Underside housing of a small cat toy that a motor shakes along. Millimetres: x from the nose, y from the centre line, z from the floor.

- Motor: 6 across, x 8.4 to 18.4, axis z 6.5. Its weight sweeps radius 3 at x 4.25 to 6.75.
- Slide switch: 6.8 across the toy, 3.5 × 3.5, centre x 21.05, underside z 3.4. The 1.5 square lever reaches down to z 1.4 and travels 2 across.
- Cell: 11.6 × 5.4, on edge at x 30.1, z 8.15; enters from below.
- Two contacts: 0.2 strip, 6.6 long, feet z 5.8, backs at y 3.55.
- Clear upper shell: box walls 9.4 apart outside, edge z 9.1; head's inside radius 5.5 about x 7.1.
- Battery cover: below z 4.8 from x 24.2, but for a sleeve 3.7 across round its screw, which rises to z 6.9. Two tongues at y 1.2 to 3.4, underside z 2.4, reach forward to x 22.95 and press down with 39 N; a 1.7 screw at x 37.65, threaded from z 6.9 to 10.4, pulls 33 N.
- A paw pinning the toy mustn't move the lever.
- 500,000 a year.

The housing has to place motor, switch, cell and contacts without rattle and hold a cover that is pulled hard. I mould it in ABS with walls of 1.1 mm, drawn straight up and down, so that all seats come from the tool.

Two ribs hollowed to 6.1 mm bed the motor in glue, between a bulkhead and a kerb 0.7 thick. The floor under the weight lies at z 3.0, which leaves 0.5 mm.

Two skids, about 1.2 wide, and a sill reach down to z 1.2, so they meet the floor 0.2 before the lever does. The same sill, 1.1 thick, carries the tongues: 39 × 0.7 / 1.43 = 19 MPa as a free ledge.

The screw forms its thread in a 1.35 pilot in a 3.4 boss, which flares at 45° to spread its pull into the end wall. Slotted guides hold the contacts beside the cell. A 0.5 mm lip, a pin at the nose and the boss's top locate the upper shell.

The model, in build123d:

```python
"""Lower shell."""

import functools
import math
from build123d import *

ROOF = 1  # of the upper shell
WALL = 1.1  # of the box and the lid
RIB, ROOT_R = 1.1, 0.3
DRAFT, RIB_DRAFT = 1, 0.5
PLAY = 0.1  # on each side of a moulded fit
LEAD_IN, LEAD_IN_ANGLE = 0.4, 25  # at the mouths of pockets and slots
EDGE_Z = 9.1  # lower edge of the upper shell
HEAD_X = 7.1
HEAD_R = 6.5
AXIS_Z = 6.5
MOTOR_X = 8.4  # front face
MOTOR_D, MOTOR_L = 6, 10
MOTOR_END = MOTOR_X + MOTOR_L
MOTOR_NOSE_D = 2.2
CRADLE_X = [11.7, 16.7]
CRADLE_D, CRADLE_Z = MOTOR_D + PLAY, AXIS_Z - 1  # room for the glue that beds the can, and the top of the lower ribs
SWITCH_W = 3.5
KERB_T, KERB_H = 0.7, 1  # between motor and switch
SWITCH_X, SWITCH_Z = MOTOR_END + KERB_T + 2 * PLAY + SWITCH_W / 2, AXIS_Z - MOTOR_D / 2 - PLAY
SWITCH_END = SWITCH_X + SWITCH_W / 2
LEVER = 1.5
SWITCH_TRAVEL = 2
CELL_X = 30.1
POCKET_D, POCKET_W = 11.9, 5.6
BOX_W, WELL_R = 9.4, 1.5
NOSE_R = HEAD_R - ROOF - PLAY
WELL_X0, WELL_X1 = CELL_X - POCKET_D / 2, CELL_X + POCKET_D / 2
BELLY_Z, BELLY_R, FLOOR_R = 1.9, 1.4, 0.3
KEEL_Z, KEEL_CHAMFER = 1.2, 0.3  # underside of the lid, and of the guard that stands 0.2 beyond the switch's lever
SILL_Z = KEEL_Z + WALL
GUARD_X, GUARD_ANGLE, SKID_W = 12, 30, 1.3  # where the guard's two skids begin, their slope and width
RECESS_X = CRADLE_X[1] + RIB / 2  # from here to the sill the belly is sunk for a fingernail
LEVER_PLAY = 0.2
MOUTH_Z = 4.8  # the well ends here: with the lid off, 2.4 of the cell stands out to be pinched
SEAM_Z = AXIS_Z + MOTOR_D / 2 + PLAY  # of the two shells
LIP = 0.5  # step along the seam, down to the upper shell's edge
NOSE_PIN_X = 2.4
PIN_BOSS_D = 1.8
PIN_D, PIN_H, PIN_LEAD = 1.2, 1.2, 0.3
STOP_W, STOP_T, STOP_Z = 2, 1.2, 9.2  # the stop between switch and cell
SCREW_L = 8
SCREW_HEAD_H = 1.2
NECK_L = 4.5
SCREW_X, EAR_Z = WELL_X1 + 1.6, KEEL_Z + SCREW_HEAD_H
SLEEVE_D = 3.7
BOSS_D, BOSS_Z0, BOSS_Z1 = 3.4, EAR_Z + NECK_L, EAR_Z + SCREW_L
BOSS_FLARE = 45  # spreads the screw's pull over the whole end wall
PILOT_D, PILOT_MOUTH_D = 1.35, 1.7
CONTACT_W = 6.6
CONTACT_Z = 5.8
CONTACT_Y = 3.55  # its back
SLOT_W, SLOT_L, SLOT_GRIP = 0.25, CONTACT_W + 2 * PLAY, 0.6
FAR = 30  # reaches through everything
LOW = (Align.CENTER, Align.CENTER, Align.MIN)


def tan(angle):
    return math.tan(math.radians(angle))


def level(z):
    return Plane.XY.offset(z)


def prism(plan, z0, z1, draft=0):
    """A plan drawn at z0 and carried up or down to z1, narrowing by the draft."""
    with BuildPart() as solid:
        with BuildSketch(level(z0)):
            add(plan)
        extrude(amount=z1 - z0, taper=draft)
    return solid.part


def block(x0, x1, y0, y1, z0, z1, draft=-RIB_DRAFT):
    """A rib or pocket that has these sizes at z0 and widens toward z1."""
    with BuildSketch() as plan:
        with Locations(((x0 + x1) / 2, (y0 + y1) / 2)):
            Rectangle(abs(x1 - x0), abs(y1 - y0))
    return prism(plan.sketch, z0, z1, draft)


def cross_rib(x0, x1, width, z0, z1, draft=-RIB_DRAFT):
    return block(x0, x1, -width / 2, width / 2, z0, z1, draft)


def across(points):
    """A side view (x, z), carried right across the toy."""
    with BuildPart() as solid:
        with BuildSketch(Plane.XZ):
            Polygon(*points, align=None)
        extrude(amount=FAR, both=True)
    return solid.part


def seat(d, x0, x1):
    """A round seat on the motor's axis."""
    with BuildPart() as solid:
        with BuildSketch(Plane.YZ.offset(x0)):
            with Locations((0, AXIS_Z)):
                Circle(d / 2)
        extrude(amount=x1 - x0)
    return solid.part


def wall_plan(inset=0, start=-WELL_R):
    """The box's two long walls and its end wall, from x = start."""
    with BuildSketch() as plan:
        with Locations((start, 0)):
            Rectangle(WELL_X1 + WALL - inset - start, BOX_W - 2 * inset, align=(Align.MIN, Align.CENTER))
        fillet(plan.vertices().group_by(Axis.X)[-1], WELL_R - inset)
    return plan.sketch


def box_plan(inset=0, nose_inset=None):
    """The same with the round nose that fits into the dome."""
    with BuildSketch() as plan:
        with Locations((HEAD_X, 0)):
            Circle(NOSE_R - (inset if nose_inset is None else nose_inset))
            Rectangle(2 * FAR, FAR, align=(Align.MIN, Align.CENTER))
        add(wall_plan(inset), mode=Mode.INTERSECT)
    return plan.sketch


def boss_plan(d, flare=0):
    """Round about the lid's screw, and from there straight, or flared, to the well."""
    x, y, _ = Vector(SCREW_X, 0) + Vector(0, d / 2).rotate(Axis.Z, -flare)
    foot = y + (x - WELL_X1) * tan(flare)
    with BuildSketch() as plan:
        Polygon((WELL_X1, foot), (WELL_X1, -foot), (x, -y), (x, y), align=None)
        with Locations((SCREW_X, 0)):
            Circle(d / 2)
        split(bisect_by=Plane.YZ.offset(WELL_X1))
    return plan.sketch


def trough(inset, top, radius):
    """The trough as a solid with its rounded belly, or the room inside it."""
    with BuildPart() as solid:
        add(prism(box_plan(inset), top, BELLY_Z + inset, RIB_DRAFT))
        split(bisect_by=Plane.YZ.offset(CELL_X), keep=Keep.BOTTOM)
        fillet([e for e in solid.faces().sort_by(Axis.Z)[0].edges() if e.center().X < WELL_X0], radius)
    return solid.part


def guard():
    """Two skids and a sill round the switch's lever. A paw that pins the toy presses these on the floor, and the sill hides the lid's front edge."""
    rise = BELLY_Z + BELLY_R - KEEL_Z
    with BuildPart() as solid:
        add(prism(wall_plan(start=HEAD_X), EDGE_Z, KEEL_Z, RIB_DRAFT))
        split(bisect_by=Plane.YZ.offset(CELL_X), keep=Keep.BOTTOM)
        chamfer(solid.edges().group_by(Axis.Z)[0].sort_by(SortBy.LENGTH)[-2:], KEEL_CHAMFER)
        add(across([(0, KEEL_Z), (0, KEEL_Z + rise), (GUARD_X, KEEL_Z + rise), (GUARD_X + rise / tan(GUARD_ANGLE), KEEL_Z)]), mode=Mode.SUBTRACT)
    return solid.part


def recess():
    """The room between the skids, which deepens toward the sill, and the slot for the lever."""
    sill, roof = SWITCH_X + LEVER / 2 + LEVER_PLAY, SWITCH_Z - WALL
    with BuildPart() as room:
        add(cross_rib(0, sill, BOX_W - 2 * SKID_W, SWITCH_Z, 0, -DRAFT))
        add(across([(GUARD_X, 0), (GUARD_X, BELLY_Z), (RECESS_X - WALL, BELLY_Z), (RECESS_X, roof), (FAR, roof), (FAR, 0)]), mode=Mode.INTERSECT)
        add(cross_rib(sill - LEVER - 2 * LEVER_PLAY, sill, LEVER + SWITCH_TRAVEL + 2 * LEVER_PLAY, SWITCH_Z, 0, -DRAFT))
    return room.part


@functools.cache
def tub():
    """The lower shell as a solid, up to the seam, with all that is sunk into it from below."""
    with BuildPart() as solid:
        add(prism(wall_plan(start=GUARD_X), EDGE_Z, MOUTH_Z, RIB_DRAFT))
        add([trough(0, EDGE_Z, BELLY_R), guard()])
        add(cross_rib(WELL_X0, 2 * FAR, FAR, MOUTH_Z, 0), mode=Mode.SUBTRACT)
        # Lip
        add(prism(box_plan(LIP, 0), EDGE_Z, SEAM_Z))
        # Recess for the lever, lead-in for the cell, and a notch for the lid's sleeve
        add(recess(), mode=Mode.SUBTRACT)
        add(cross_rib(WELL_X0 + WALL / 2, WELL_X1 - WALL / 2, POCKET_W, MOUTH_Z + LEAD_IN, MOUTH_Z, -LEAD_IN_ANGLE), mode=Mode.SUBTRACT)
        add(cross_rib(WELL_X1 - WALL, 2 * FAR, SLEEVE_D + 2 * PLAY, BOSS_Z0, 0), mode=Mode.SUBTRACT)
        # Boss for the lid's screw; its top locates the upper shell
        add(prism(boss_plan(BOSS_D, BOSS_FLARE), EDGE_Z, BOSS_Z0, RIB_DRAFT))
        add(prism(boss_plan(BOSS_D), EDGE_Z, BOSS_Z1))
        chamfer([e for e in solid.edges().group_by(Axis.Z)[-1] if e.center().X > WELL_X1 + PLAY], 2 * PLAY)
        with Locations(Plane((SCREW_X, 0, BOSS_Z0), z_dir=(0, 0, -1))):
            CounterSinkHole(PILOT_D / 2, PILOT_MOUTH_D / 2, BOSS_Z1 - BOSS_Z0, 60)
    return solid.part


def stop(x0, x1, width, top):
    """A cross rib that stands on the floor and places a part, its top chamfered to lead that part in."""
    with BuildPart() as rib:
        add(cross_rib(x0, x1, width, top, KEEL_Z))
        chamfer(rib.edges().group_by(Axis.Z)[-1].filter_by(Axis.Y), 2 * PLAY)
    return rib.part


def floor_fittings():
    """What stands in the lower shell: the motor's cradle, the switch's pocket and the cell's guides."""
    with BuildPart() as parts:
        # Bulkhead and cradle under the motor
        add(stop(MOTOR_X - WALL, MOTOR_X - PLAY / 2, BOX_W, AXIS_Z))
        add(seat(MOTOR_NOSE_D + 4 * PLAY, MOTOR_X - 2 * WALL, MOTOR_X), mode=Mode.SUBTRACT)
        for x in CRADLE_X:
            add(cross_rib(x - RIB / 2, x + RIB / 2, BOX_W, CRADLE_Z, BELLY_Z))
        add(seat(CRADLE_D, MOTOR_X + WALL, MOTOR_END), mode=Mode.SUBTRACT)
        # Raised floor under the switch, with a kerb toward the motor and a stop toward the cell
        add(cross_rib(CRADLE_X[1], SWITCH_END + PLAY / 2, BOX_W, SWITCH_Z, KEEL_Z))
        add(stop(MOTOR_END + PLAY, MOTOR_END + PLAY + KERB_T, BOX_W, SWITCH_Z + KERB_H))
        add(stop(WELL_X0 - STOP_T, WELL_X0, STOP_W, STOP_Z))
        add(cross_rib(SWITCH_X, WELL_X0, STOP_W + 2 * (STOP_Z - SWITCH_Z) * tan(RIB_DRAFT), SWITCH_Z, KEEL_Z))
        # Guides for the cell, slotted for the contacts
        for side in (1, -1):
            for way in (1, -1):
                x0, x1 = CELL_X + way * (CONTACT_W / 2 - SLOT_GRIP), CELL_X + way * (SLOT_L / 2 + RIB)
                add(block(x0, x1, side * POCKET_W / 2, side * BOX_W / 2, MOUTH_Z, SEAM_Z, RIB_DRAFT))
            slot = CELL_X - SLOT_L / 2, CELL_X + SLOT_L / 2, side * (CONTACT_Y - SLOT_W), side * BOX_W / 2
            add([block(*slot, CONTACT_Z, SEAM_Z), block(*slot, SEAM_Z - LEAD_IN / 2, SEAM_Z, -LEAD_IN_ANGLE)], mode=Mode.SUBTRACT)
        # Boss under the nose pin
        with BuildSketch(level(SEAM_Z)):
            with Locations((NOSE_PIN_X, 0)):
                Circle(PIN_BOSS_D / 2)
        extrude(amount=BELLY_Z - SEAM_Z, taper=-RIB_DRAFT)
    return parts.part


def rib_roots(room):
    """The upright corners where the cell's guides meet the side walls."""
    upright = room.edges().filter_by(lambda e: e.length > 3 and abs((e % 0.5).Z) > 0.99)
    return [e for e in upright if SLOT_L / 2 + RIB / 2 < abs(e.center().X - CELL_X) < POCKET_D / 2 - WALL and abs(e.center().Y) > CONTACT_Y]


@functools.cache
def tub_hollow():
    """The free room in the lower shell. Behind the switch the floor steps down to the sill that the lid's tongues lie on."""
    with BuildPart() as room:
        add(trough(WALL, SEAM_Z, FLOOR_R))
        add(prism(wall_plan(WALL, SWITCH_X), SEAM_Z, SILL_Z, RIB_DRAFT))
        add(floor_fittings(), mode=Mode.SUBTRACT)
        fillet(rib_roots(room.part), ROOT_R)
    return room.part


with BuildPart() as shell:
    add(tub())
    add(tub_hollow(), mode=Mode.SUBTRACT)
    with Locations((NOSE_PIN_X, 0, SEAM_Z)):
        Cylinder(PIN_D / 2, PIN_H, align=LOW)
    chamfer(shell.edges().group_by(Axis.Z)[-1], PIN_LEAD)

result = shell.part
```
